This plate closes the top of a welded stand and carries a palletizing robot, which tilts it with up to 6.3 kN m in an emergency stop. Take the robot's turning axis as the origin. The robot's flat foot covers x from −244 to 175 and y ±175, with four M16 screws on a 290 mm square, reaching 22 mm below the foot, and two 10 mm locating pins at (75, 160) and (−75, −160), their shanks 16 mm long. Underneath stand four 80 mm square steel legs centred on a 536 mm square, with rails between them. A fitter must reach from below to screws on a 154 mm circle round the axis and to a cable clamp at x = −150, and the opening is later shut by a 3 mm cover. Yearly need: 400.

Welding to the legs warps any plate, yet the robot needs a flat seat. So I laser-cut S235 at 25 mm, weld it, and then mill only the seat 1 mm down, 427 x 358 mm, which leaves 4 mm round the foot.

The remaining 24 mm takes M16 threads right through, so the screws engage over 22 mm. In a diagonal tilt one screw carries 6,300 / (2 × 0.205) = 15.4 kN, about 98 MPa in an M16. The two pin holes are reamed 16 mm deep in the same set-up as the threads.

The plate is 630 mm square, which leaves 7 mm outside the legs for the weld. A 290 x 170 mm opening with 75 mm corners, centred at x = −50, reaches both the screw circle and the clamp. Six blind M5 threads round it hold the cover. Edges are broken by 0.5 mm for hands and cables.

The model, in CadQuery:

```python
"""Top plate."""

import math
import cadquery as cq

PITCH = {5: 0.8}
TAP_DRILL = {5: 4.2}

EDGE = 0.5  # cut edges that a hand meets are broken by this
PLATE_CORNER = 10
TOP_SIDE = 630
TOP_THICK = 24
FOOT = 350
FOOT_PITCH = 290
NECK_END = -244
FOOT_BOLT = 16
FOOT_PIN = 10
PIN_SHANK = 16

FOOT_SEAT, SKIM = (FOOT / 2 - NECK_END + 8, FOOT + 8, 28, (FOOT / 2 + NECK_END) / 2), 1  # milled flat
HAND_HOLE = (290, 170, 75, -50)  # to the harness's clamp and the screws in the base
HAND_COVER, HAND_COVER_LAP = 3, 18  # shuts the base from below
HAND_COVER_BOLT, HAND_COVER_BOLT_LENGTH = 5, 12
HAND_COVER_THREAD = math.ceil(HAND_COVER_BOLT_LENGTH - HAND_COVER + 1.5 * PITCH[HAND_COVER_BOLT])
HAND_COVER_DRILLED = HAND_COVER_THREAD + 2 * PITCH[HAND_COVER_BOLT]


def rounded(w, h, r, u, start, end):
    """A block with rounded upright corners, from one level to another."""
    return (
        cq.Workplane("XY", origin=(u, 0, start))
        .rect(w, h)
        .extrude(end - start)
        .edges("|Z")
        .fillet(r)
    )


plate = (
    rounded(TOP_SIDE, TOP_SIDE, PLATE_CORNER, 0, -TOP_THICK, SKIM)
    .cut(rounded(*FOOT_SEAT, 0, SKIM))
    .cut(rounded(*HAND_HOLE, -TOP_THICK, SKIM))
)

# broken edges: underside and top, then the hand hole's rim in the seat
w, h, _, u = HAND_HOLE
rim = cq.selectors.BoxSelector(
    (u - w / 2 - 1, -h / 2 - 1, -0.1), (u + w / 2 + 1, h / 2 + 1, 0.1), boundingbox=True
)
plate = plate.faces("<Z or >Z").edges().chamfer(EDGE)
plate = plate.edges(rim).chamfer(EDGE)

# foot bolts and pins
plate = (
    plate.copyWorkplane(cq.Workplane("XY"))
    .rarray(FOOT_PITCH, FOOT_PITCH, 2, 2)
    .circle(FOOT_BOLT / 2)
    .cutBlind(-TOP_THICK)
    .copyWorkplane(cq.Workplane("XY"))
    .pushPoints([(75, 160), (-75, -160)])
    .circle(FOOT_PIN / 2)
    .cutBlind(-PIN_SHANK)
)

# hand cover bolts, tapped from below
x, y = w / 2 - HAND_HOLE[2], (h + HAND_COVER_LAP) / 2
end = (w + HAND_COVER_LAP) / 2
cover_spots = [(x, y), (-x, y), (-x, -y), (x, -y), (end, 0), (-end, 0)]
underside = cq.Workplane("XY", origin=(u, 0, -TOP_THICK))
for d, depth in (
    (HAND_COVER_BOLT, HAND_COVER_THREAD),
    (TAP_DRILL[HAND_COVER_BOLT], HAND_COVER_DRILLED),
):
    plate = plate.cut(underside.pushPoints(cover_spots).circle(d / 2).extrude(depth))

result = plate
```
